The pan of our balance lifts off a small post, which must give way under a blow. 3,000 posts a year.

Zero is the underside of its arm, 3 mm thick with an 8.6 mm hole. The pan's hub has a tapered bore, 8 mm at +15.5 mm and 5.5 mm at +21.5 mm. A spring, 8.7 mm inside, stands on the arm and pushes up on a retaining clip (DIN 6799 size 6, 0.7 mm thick) at +13.5 mm. It gives 14.6 N, and 17 N once the pan lands on a stop 1.5 mm lower.

The full load, 2.16 N, must not tip the pan even at its rim, 40 mm out. Below the arm a clamp bar begins at -3.9 mm; its screw heads begin 8.8 mm from the axis and reach up to -2.3 mm. A strong magnet sits about 40 mm away; water and ethanol may spill.

A full load at the pan's rim sets the main size, the flange that the spring pulls up against the arm. To tip, the post must turn about the flange's far edge. With a 16 mm flange that takes 14.6 x 8 / (40 + 8) = 2.4 N, just above the 2.16 N load. A 14 mm flange would tip at 14.6 x 7 / 47 = 2.17 N, with nothing in hand. An 18 mm flange would strike the screw heads as it sank.

The flange is 1.5 mm thick. Sunk by 1.5 mm, it still clears the clamp bar by 0.9 mm.

The 8 mm stem has 0.3 mm of play all round in the arm, so it can slide and tip. The taper follows the hub at 11.8° a side. That is steeper than the friction angle at 0.2, 11.3°, so the pan lifts off without jamming.

The post is turned from 303 stainless steel, which resists the spills and is hardly drawn by the magnet.

The model, in CadQuery:

```python
"""Pan cone. The spring holds its flange up against the arm; it sinks or tips under a blow."""

import cadquery as cq

CONE_D, CONE_TIP, CONE_Z, CONE_H = 8, 5.5, 100.5, 6
CONE_FLANGE = (16, 1.5)
CONE_CLIP = (6, 12, 0.7)
OVERLOAD_SPRING = {"wire": 0.9, "outer": 10.5, "active_coils": 4, "free_length": 19.5, "fitted_length": 10.5}
ARM_Z = 85
ARM_T = 3

CONE_FOOT, CONE_CLIP_Z = CONE_Z - ARM_Z, ARM_T + OVERLOAD_SPRING["fitted_length"]
CONE_PROFILE = [(CONE_TIP / 2, CONE_FOOT + CONE_H), (CONE_D / 2, CONE_FOOT), (CONE_D / 2, 0), (CONE_FLANGE[0] / 2, 0), (CONE_FLANGE[0] / 2, -CONE_FLANGE[1])]
CONE_GROOVE = (CONE_CLIP_Z - 0.05, CONE_CLIP_Z + CONE_CLIP[2])

cone = (
    cq.Workplane("XZ")
    .polyline([(0, CONE_FOOT + CONE_H), *CONE_PROFILE, (0, -CONE_FLANGE[1])])
    .close()
    .revolve(360, (0, 0), (0, 1))
)
groove = (
    cq.Workplane("XY", origin=(0, 0, CONE_GROOVE[0]))
    .circle((CONE_D + 1) / 2)
    .circle(CONE_CLIP[0] / 2)
    .extrude(CONE_GROOVE[1] - CONE_GROOVE[0])
)

result = cone.cut(groove)
```
